The front of a bird-like foot for a 0.74 kg drone, four a year. It bends upward as the heel lifts. Sizes count from the hinge's axis: x aft, z up.

- Hinge: a 2 mm pin, 56 mm long, held by the sole in lugs at 7.2 to 10.7 and 24.5 to 28 mm either side of the middle. The sole's front face is at x 0.1; over the middle 14.4 mm it is notched right through, back to x 7, which leaves room for spring and cheeks.
- A torsion spring round the pin's middle is 7.4 mm wide and 9.8 mm across. Its 1.4 mm leg reaches forward 12 mm, 3 mm off the middle and 4.2 mm below the axis.
- Range: flat to 58 degrees up. There it must stop on the sole's ledge, at z -3.3 and x 9 to 13, or the spring would set.
- The floor is 10.5 mm below the axis, with a 1 mm grip pad between.
- Load: 15 N in all, when it lands on one foot.
- It must hook on to rough edges.

Three toes share the 15 N. One that takes 5 N at the end of its pad, 40 mm from its root, bears about 14 MPa in its round-backed 5 x 4.6 mm section, which PA12 stands well. So the piece is sintered flat in PA12, with the toes solid.

The middle toe reaches 63 mm ahead of the hinge, and the outer two spread by 24 degrees. Each ends in a hooked claw, 1 mm above the floor, so on flat ground the pad grips first.

A palm 56 mm wide joins the toes. Its rear face stops against the sole within a degree of flat. Two lugs near the edges and two cheeks beside the spring ride on the pin. Each cheek has a tab that comes down on the sole's ledge at 58 degrees.

A groove takes the spring's leg. The palm is hollow with 1.1 mm walls, open toward the sole so that the powder can be blown out.

The model, in build123d:

```python
"""Toes."""

import math
from build123d import *

LEFT, RIGHT = SIDES = (-1, 1)
PLAY = 0.1  # of a pin in a drilled eye
HOLLOW_WALL = 1.1  # round the hollows that lighten a sintered piece
TOE_SPRING = dict(wire=1.4, radius=4.2, pitch=1.5, turns=4, leg=12, hub_leg=12)
COIL_MIDDLE = TOE_SPRING["pitch"] * TOE_SPRING["turns"] / 2
FOOT_HALF = 28
SOLE_Z = (-9.5, -4.9)
BAR = 5
CROSSBAR = 7
TOES = [((-10, 0), 180, 53), ((-12, 9), 156, 42), ((-12, -9), 204, 42)]  # root, heading, length
TOE_PIN, LUG_R, LUG_W = 2, 3.4, 3.5
TOES_HALF = FOOT_HALF - LUG_W - 0.3  # over the toes' lugs, which lie between the sole's
SPRING_CHEEK_R, SPRING_CHEEK_Y = 6, (4.3, 6.8)
SADDLE_TOP, TOE_RANGE = SOLE_Z[1] + 1.6, 58
CUT = Mode.SUBTRACT


def sin(degrees):
    return math.sin(math.radians(degrees))


def cos(degrees):
    return math.cos(math.radians(degrees))


def spot(radius, degrees):
    return radius * cos(degrees), radius * sin(degrees)


def about(middle, size):
    return middle - size / 2, middle + size / 2


def block(x, y, z, mode=Mode.ADD):
    """A box between two limits on each axis."""
    with Locations((sum(x) / 2, sum(y) / 2, sum(z) / 2)):
        Box(abs(x[1] - x[0]), abs(y[1] - y[0]), abs(z[1] - z[0]), mode=mode)


def cross_hole(d, x, z, length=40):
    with Locations((x, 0, z)):
        Cylinder(d / 2, length, rotation=(90, 0, 0), mode=CUT)


def patch(x, y, mode=Mode.ADD):
    """A rectangle between two limits on each axis."""
    with Locations((sum(x) / 2, sum(y) / 2)):
        Rectangle(abs(x[1] - x[0]), abs(y[1] - y[0]), mode=mode)


CLAW = 13
FOOT_CORE_Z = (SOLE_Z[0] + HOLLOW_WALL, SOLE_Z[1] - HOLLOW_WALL)  # sole and palm are hollow between these, and keep 85 % of their stiffness


def digit(length):
    """A round-backed toe along +x that ends in a hooked claw."""
    low, top = SOLE_Z
    knuckle = length - CLAW
    with BuildPart() as toe:
        block((0, knuckle), about(0, BAR), SOLE_Z)
        fillet(toe.edges().filter_by(Axis.X).group_by(Axis.Z)[-1], 1.8)
        with BuildSketch(Plane.XZ):
            with BuildLine():
                Polyline((knuckle - 4, top - 0.4), (knuckle - 4, low), (knuckle + 2, low), (knuckle + 4, low + 1.8), (length - 4, low + 1.8),
                         (length - 2, low), (length, low))
                ThreePointArc((length, low), (length - 6, top - 0.1), (knuckle - 4, top - 0.4))
            make_face()
        extrude(amount=1.5, both=True)
    return toe.part


def hinge_lug(radius, way, y):
    """A lug round the toe's pin that stands on the bar to one side of it: way +1 the sole's, -1 the toes'."""
    with BuildPart() as lug:
        with BuildSketch(Plane.XZ.offset(-max(y))):
            Circle(radius)
            Polygon(*[(way * x, z) for x, z in [spot(radius, 225), (0.1, SOLE_Z[1]), (CROSSBAR, SOLE_Z[1]), spot(radius, 30)]][::way], align=None)
        extrude(amount=abs(y[1] - y[0]))
    return lug.part


def spring_saddle(way):
    """Two grooves, one of which takes a leg of the toe's spring."""
    x = (way * 9, way * 13)
    block(x, about(0, 2 * SPRING_CHEEK_Y[1]), (SOLE_Z[1], SADDLE_TOP))
    for y in (-COIL_MIDDLE, COIL_MIDDLE):
        block(x, about(y, 2), (SOLE_Z[1], SADDLE_TOP), CUT)


def palm_face():
    with BuildSketch() as palm:
        patch((-CROSSBAR - 2, 0), about(0, 2 * FOOT_HALF))
        Polygon((-9, 14), (-19, 7), (-19, -7), (-9, -14), align=None)
    return palm.sketch


with BuildPart() as toes:
    extrude(Pos(0, 0, SOLE_Z[0]) * palm_face(), amount=SOLE_Z[1] - SOLE_Z[0])
    for root, heading, length in TOES:
        with Locations(Pos(*root) * Rot(0, 0, heading)):
            add(digit(length))
    for way in (-1, 1):
        add(hinge_lug(LUG_R, -1, (way * TOES_HALF, way * (TOES_HALF - LUG_W))))
        with BuildSketch(Plane.XZ.offset(way * sum(SPRING_CHEEK_Y) / 2)):  # cheeks beside the spring
            Circle(SPRING_CHEEK_R)
            Polygon((-8, SOLE_Z[1]), (0, SOLE_Z[0]), spot(SPRING_CHEEK_R, -38), spot(SPRING_CHEEK_R, 150), align=None)
            with Locations(Rot(0, 0, TOE_RANGE)):  # a tab on each comes down on the sole's saddle before the spring would set
                Polygon((0, SADDLE_TOP + 0.04), (12, SADDLE_TOP + 0.04), (12, 0), spot(SPRING_CHEEK_R, 60), align=None)
        extrude(amount=(SPRING_CHEEK_Y[1] - SPRING_CHEEK_Y[0]) / 2, both=True)
    spring_saddle(-1)
    with BuildSketch(Plane.XY.offset(FOOT_CORE_Z[0])):  # the palm is hollow between its cheeks and lugs, open toward the sole
        patch((-17, 0), about(0, 2 * SPRING_CHEEK_Y[0]))
        for way in SIDES:
            patch((HOLLOW_WALL - CROSSBAR - 2, 0), (way * SPRING_CHEEK_Y[1], way * (TOES_HALF - LUG_W)))
    extrude(amount=FOOT_CORE_Z[1] - FOOT_CORE_Z[0], mode=CUT)
    cross_hole(TOE_PIN + PLAY, 0, 0, 3 * FOOT_HALF)

result = toes.part
```
